- Carries cooling water at up to 4 bar through a vacuum chamber, between a feedthrough and a compression union.
- Datum: centre of the port's sealing face; x into the chamber, z up.
- Feedthrough: takes the end of a 3.175 mm tube at (69.3, 129, -168), lying along x.
- Union: mouth at (461.3, 57, -63), lying along x; takes 11 mm of 3.175 mm tube.
- Both fittings want 15 mm of straight tube in front of them.
- On the way, a clamp at x = 295.8 holds it at y = 49 against the underside of a beam, at z = -50.5.
- A second line runs parallel at y = 33, and reaches its own feedthrough 25 mm below this one.
- Ultra-high vacuum, bakes at 230 °C. 40 a year.

Both fittings take 3.175 mm tube, so the line is one piece of it, in 304L with a 0.5 mm wall. There is no joint between the fittings that could leak into the vacuum.

From the feedthrough it runs 31 mm inward, turns square and climbs straight to the beam, then turns square again and runs on at y = 49, just below the level of the beam's underside. That puts it in the clamp and 16 mm from the other line. A shallow jog of about 24°, between x = 389 and 419, brings it to the union's axis.

All four bends have a 12.7 mm centre-line radius, four times the diameter, so one former serves and the thin wall shouldn't flatten. The straights are 18 mm at the feedthrough and 39 before the union. The price of the small tube is a 2.2 mm bore, which limits the flow.

CAD program (CadQuery, mm):

```python
"""Return line. x starts 210.7 mm outside the port's sealing face, so it reads 210.7 more than in the brief; y and z are the brief's."""

import cadquery as cq

HEAD_LO, SHIM = -42, 0.5  # the underside of what the beam carries, and the nominal shim between the two
BEAM_T = 8
BEAM_TOP = HEAD_LO - SHIM
BEAM_LO = BEAM_TOP - BEAM_T
LINE_D, LINE_WALL, LINE_R = 3.175, 0.5, 12.7  # 1/8 inch tube
LINE_YS, LINE_Z = (33, 49), BEAM_LO - LINE_D / 2
LINE_X, LINE_TAIL, LINE_END_Y, LINE_END_ZS = 280, 31, 129, (-193, -168)  # both end inside the chamber
UNIONS = [(659, LINE_YS[0], LINE_Z), (672, 57, -63)]  # 26 apart, for spanners
JOG_XS = (600, 630)
UNION_SMALL = 11
LINE_ENDS = [(LINE_X, LINE_END_Y, z) for z in LINE_END_ZS]


def line_path(i):
    """From its open end, up to the beam and along it into its union."""
    (x, y, z), knee = UNIONS[i], LINE_X + LINE_TAIL
    jog = [(JOG_XS[0], LINE_YS[i], LINE_Z), (JOG_XS[1], y, z)] if i else []
    return [LINE_ENDS[i], (knee, *LINE_ENDS[i][1:]), (knee, LINE_YS[i], LINE_Z), *jog, (x + UNION_SMALL, y, z)]


path = line_path(1)
d = LINE_D
wall = LINE_WALL
radius = LINE_R

centre = cq.Wire.makePolygon([cq.Vector(*p) for p in path]).fillet(radius)

result = (
    cq.Workplane("YZ", origin=path[0])
    .circle(d / 2)
    .circle(d / 2 - wall)
    .sweep(centre, transition="transformed")
)
```
